Two flat steel bars form a combat robot's hammer arm. Close to the pivot a bolt ties them together, and something has to keep them apart there.

- Datum: the bolt's axis, 61 mm from the pivot.
- The bars' inner faces are 42 mm apart, set by the hub of the pinion they are screwed to. The distance here must be the same, or the bars are bent.
- The tie is an M12 bolt through 13 mm holes, tightened to about 20 kN.
- The pinion's tooth tips come within 17 mm of the bolt's axis. A 10 mm lock pin passes through both bars, with its axis 17.6 mm from the bolt's.
- The arm swings at up to 22 rad/s, so added mass should be small.
- One a year. It is fitted on the bench, between the bars.

A round sleeve on the bolt is the simplest spacer: it can't turn into the way, and one lathe makes it from bar. Its length is the size that counts. Both ends are faced to the pinion's measured width, nominally 42 mm.

Each end has a flange 24 mm across and 6 mm thick. Around the 13 mm bore that gives 320 mm² on the bar, so 20 kN presses with 63 MPa. With everything centred, the flange's edge is 5 mm clear of the tooth tips and about 0.6 mm clear of the lock pin, so it can't be much larger. But the bolt can shift 0.5 mm in the bars' holes, and the sleeve 0.5 mm on the bolt. Together that is 1 mm, which can put the flange 0.4 mm into the pin's way. So the lock pin is put through both bars before the bolt is tightened, and the sleeve is held away from it, toward the hammer's head, until the bolt is tight. Between the flanges the sleeve is recessed to 20 mm, which leaves 181 mm² and 110 MPa, under half of what 6061-T6 stands. Aluminium keeps it at a third of steel's weight.

The part in CadQuery (millimetres):

```python
"""Root spacer."""

import cadquery as cq

CLEAR = {3: 3.4, 4: 4.5, 5: 5.5, 6: 6.6, 8: 9, 10: 10.5, 12: 13, 16: 17}  # clearance holes
BAR_GAP = 42
TIE_D, TIE_FLANGE_D, TIE_FLANGE_T = 20, 24, 6

end, neck = BAR_GAP / 2, BAR_GAP / 2 - TIE_FLANGE_T
half = [(CLEAR[12] / 2, end), (TIE_FLANGE_D / 2, end), (TIE_FLANGE_D / 2, neck), (TIE_D / 2, neck)]

result = (
    cq.Workplane("XZ")
    .polyline(half + [(r, -z) for r, z in reversed(half)])
    .close()
    .revolve(360, (0, 0, 0), (0, 1, 0))
)
```
